- Surge protector plugs for four voltages share one shape. This pin must stop a wrong plug before its live blades enter the base.
- Datum: centre of the pin's recess, on the underside of the plug's carrier; z up, in mm.
- Carrier: recess 4.2 square and 3 deep, then a 1.8 hole through the last 1 mm.
- Base: its floor touches the carrier's underside when the plug is home. For this voltage it has an opening 4.8 (x) by 2.8 (y), from y -0.4 to 2.4. For the other voltages the opening is turned about the datum in quarter turns.
- Blade tips: 9.1 below the carrier's underside.
- A circuit board lies 12.8 below the floor's top.
- A post, 5 (x) by 2.3 (y), runs from the underside of the 1.2 mm floor down to this board and locates it. It stands at x -3.8 to 1.2 and y -3.25 to -0.95.
- A user may push a wrong plug with 130 N.
- Yearly need: 30,000 over all voltages, preferably from one tool.
- Indoors, -40 to 80 °C.

One moulding can serve all four voltages if its head is square and its key is not. The 4 mm square head fits the carrier's recess in four positions. The key below fills only half of the square, so each position suits one opening.

The designer of the base and its board is asked to move the post and its hole in the board 1.5 mm toward -y. With the post at y -3.25 to -0.95, only this voltage's plug goes home: in the other three positions the key reaches y -2 and lands on the post, which stands 1.05 mm into its path. The move puts the post's near side at y -2.45, just clear of all four openings, which reach y -2.4 at most. The pin then serves all four as it is.

The key is 10.5 mm long, 1.4 mm more than the blades. A wrong plug lands on it while the blades are still 1.4 mm above the floor.

PA6-GF30 is stiff and tough, and its spigot can be heat-staked. The 1.6 mm spigot passes through the carrier and is spread to a 2.8 mm head.

The worst case is a key a quarter turn out, which lands on only about 1.2 x 1.2 mm: 130 / 1.5 = 87 MPa. That is near what the damp material bears, so it needs a test. Buckling is further off, at π² x 5,000 x 2.2 / (4 x 10.5²) = 246 N. Chamfers of 0.3 mm lead the key in.

The part in CadQuery (millimetres):

```python
"""Coding pin."""

import cadquery as cq

DRAFT = 0.5
POCKET_Z = 22.3
BLADE_TIP_Z = 13.2
KEY = 4
KEY_H = 3
SPIGOT_D = 1.6
SPIGOT_L = 1
KEY_L = POCKET_Z - BLADE_TIP_Z + 1.4  # a wrong key lands before the blades reach the pocket floor

staked = True

head_d, head_t = 2.8, 0.5
across = head_d if staked else SPIGOT_D

key = (
    cq.Workplane("XY")
    .box(KEY, KEY, KEY_H, centered=(True, True, False))
    .faces(">Z")
    .edges()
    .chamfer(0.3)
)
blade = (
    cq.Workplane(cq.Plane(origin=(0, KEY / 4, 0), xDir=(1, 0, 0), normal=(0, 0, -1)))
    .rect(KEY, KEY / 2)
    .extrude(KEY_L, taper=DRAFT)
    .faces("<Z")
    .edges()
    .chamfer(0.3)
)
spigot = cq.Workplane("XY", origin=(0, 0, KEY_H)).circle(SPIGOT_D / 2).extrude(SPIGOT_L)
head = (
    cq.Workplane("XY", origin=(0, 0, KEY_H + SPIGOT_L))
    .circle(across / 2)
    .extrude(head_t * (head_d / across) ** 2)
)
pin = key.union(blade).union(spigot).union(head)

result = pin
```
